- Closes the outer end of a bearing housing at the elbow of a palletizing robot. It keeps dust and splashes out and grease in.
- Housing face (datum): 140 mm across, bore 89.95 mm, six M8 threads 19 deep on a 110 mm circle.
- Inside the bore, a bearing's inner ring and rollers, up to 84 mm across, end 8 mm below the datum.
- On that ring lies a clamping disc 63 mm across, whose screw heads stand 4 mm above the datum. All of these turn against the housing.
- The bearings must be greased without taking the part off. It must also come off without a lever against painted metal.
- No load but grease pressure and the odd knock; nothing stands in front of it.
- 300 a year.

With no real load the choice is for low weight and quick machining: a sawn slug of 6061-T6, turned in one piece, then drilled on the mill and painted.

The spigot is 89.85 mm, so it drops into the 89.95 mm bore by hand. It is 7 mm long and stops 1 mm above the turning bearing ring. The flange is 130 across and 12 thick.

An 80 mm pocket runs up to 6 mm above the datum, which leaves 2 mm over the screw heads and a 6 mm floor. Six counterbores, 8.5 deep, sink the M8 heads so that nothing catches a hose.

An M6 thread in the middle takes a grease nipple, and a plug in service. Two more M6 threads through the flange are for jacking: screws in them press on the housing's face between its own threads and lift the cap off squarely.

The part in FreeCAD (millimetres):

```python
"""Hub cap."""

import math
import FreeCAD as App
import Part
from FreeCAD import Vector

CAP_PLAY = 0.15                     # comes off the spigot of a cap or cover
LEAD = 1                            # lead-in chamfer of seats and shaft ends
CLEARANCE = {3: 3.4, 4: 4.5, 5: 5.5, 6: 6.6, 8: 9, 10: 11, 12: 13.5, 16: 17.5}      # ISO 273
COUNTERBORE = {5: 10, 6: 11, 8: 14, 10: 18, 12: 20, 16: 26}
UP = Vector(0, 0, 1)
CAP = 12
LARGE_CAP = 130
LARGE_CAP_CIRCLE = 110
HUB_BEARING = (55, 90, 23)          # bore, outside, width


def polar(radius, angles, about=(0, 0)):
    x, y = about
    return [(x + radius * math.cos(math.radians(a)), y + radius * math.sin(math.radians(a))) for a in angles]


def circle_of(count, diameter, start=0, about=(0, 0)):
    return polar(diameter / 2, [start + 360 * k / count for k in range(count)], about)


def at_z(spots, z):
    return [Vector(x, y, z) for x, y in spots]


def drilled(spots, d, depth):
    """Through holes, down from their spots."""
    return [Part.makeCylinder(d / 2, depth + 1, spot - UP * (depth + 0.5)) for spot in spots]


def cleared(spots, thread, depth, sunk):
    """Clearance holes for cap screws, counterbored `sunk` deep."""
    heads = [Part.makeCylinder(COUNTERBORE[thread] / 2, sunk + 0.5, spot - UP * sunk) for spot in spots]
    return drilled(spots, CLEARANCE[thread], depth) + heads


def cap_shape(seat, outside, spigot, pocket):
    """The half section, anticlockwise, with a lead-in on every outer corner, turned about z."""
    r_spigot, r_outside, r_pocket = (seat - CAP_PLAY) / 2, outside / 2, pocket / 2
    section = [
        (r_spigot - LEAD, -spigot), (r_spigot, -spigot + LEAD),
        (r_spigot, 0),
        (r_outside - LEAD, 0), (r_outside, LEAD),
        (r_outside, CAP - LEAD), (r_outside - LEAD, CAP),
        (0, CAP),
        (0, CAP - CAP_FLOOR),
        (r_pocket, CAP - CAP_FLOOR),
        (r_pocket, -spigot + LEAD), (r_pocket + LEAD, -spigot),
    ]
    points = [Vector(x, 0, z) for x, z in section]
    face = Part.Face(Part.makePolygon(points + points[:1]))
    return face.revolve(Vector(0, 0, 0), UP, 360)


CAP_SPIGOT, CAP_FLOOR = 7, 6
HUB_CAP = cap_shape(HUB_BEARING[1], LARGE_CAP, CAP_SPIGOT, 80)

screws = cleared(at_z(circle_of(6, LARGE_CAP_CIRCLE, 90), CAP), 8, CAP, 8.5)
jack_holes = drilled(at_z(circle_of(2, LARGE_CAP_CIRCLE, 58), CAP), 6, CAP)
grease_hole = drilled([UP * CAP], 6, CAP_FLOOR)

result = HUB_CAP.cut(screws + jack_holes + grease_hole).removeSplitter()
Part.show(result)
```
